The stray field of a motor's phase leads must not reach the resolver at the end of its shaft. This part covers the resolver from behind; 5,000 a year are needed. It stands on a flat aluminium seat with three M3 threads on a 52 mm circle. Measured from that seat, the resolver's body, 34.5 mm across, rises 6 mm and the turning shaft end 12.5 mm. Three clamp screws on a 44 mm circle end 0.4 mm below the seat. An earth terminal beside it limits the diameter to 61 mm, and a cover leaves 18 mm of height, which loose leads share. The space is dry and warm.

Aluminium would let a slow magnetic field through, so the screen is steel: DC01, 0.76 mm thick, drawn into a cup with a flat rim.

- The cup is 39 mm inside, 2.2 mm clear of the resolver all round. It is 14 mm high inside, 1.5 mm clear of the turning shaft end.
- The 59 mm rim carries three 3.4 mm holes and lies over the clamp screws, just clear of their heads.
- The blank is about √(59² + 4 × 39.8 × 14.4) = 76 mm across. That is 1.9 times the cup, near the limit of a single draw, so it is drawn in two. Inside radii of 2.5 mm let the metal flow.
- The rim is trimmed after drawing. The cup is then tumbled, so that no burr can cut the leads beside it, and zinc plated.

CAD program (build123d, mm):

```python
"""Resolver screen. A drawn steel cup that keeps the field of the phase leads off the resolver"""

import math
from build123d import *

M3_CLEAR = 3.4
SCREEN_D, SCREEN_RIM_D, SCREEN_H, SCREEN_T, SCREEN_R, SCREEN_PCD = 39, 59, 14, 0.76, 2.5, 52


def polar(r, angle):
    return r * math.cos(math.radians(angle)), r * math.sin(math.radians(angle))


def circle_of(d, count, start):
    return [polar(d / 2, start + 360 * k / count) for k in range(count)]


SCREEN_SCREWS = circle_of(SCREEN_PCD, 3, 90)


def profile(points, plane=Plane.XZ):
    """A closed outline; a third number rounds that corner."""
    with BuildSketch(plane) as sketch:
        with BuildLine():
            Polyline(*[p[:2] for p in points], close=True)
        make_face()
        for x, y, radius in (p for p in points if len(p) > 2):
            fillet(sketch.vertices().sort_by_distance((x, y, 0))[0], radius)
    return sketch.sketch


r, t = SCREEN_D / 2, SCREEN_T
with BuildPart() as screen:
    revolve(profile([(0, SCREEN_H), (r, SCREEN_H, SCREEN_R), (r, 0, SCREEN_R + t), (SCREEN_RIM_D / 2, 0), (SCREEN_RIM_D / 2, t),
                     (r + t, t, SCREEN_R), (r + t, SCREEN_H + t, SCREEN_R + t), (0, SCREEN_H + t)]), Axis.Z)
    with Locations(*SCREEN_SCREWS):
        Hole(M3_CLEAR / 2, SCREEN_H)

result = screen.part
```
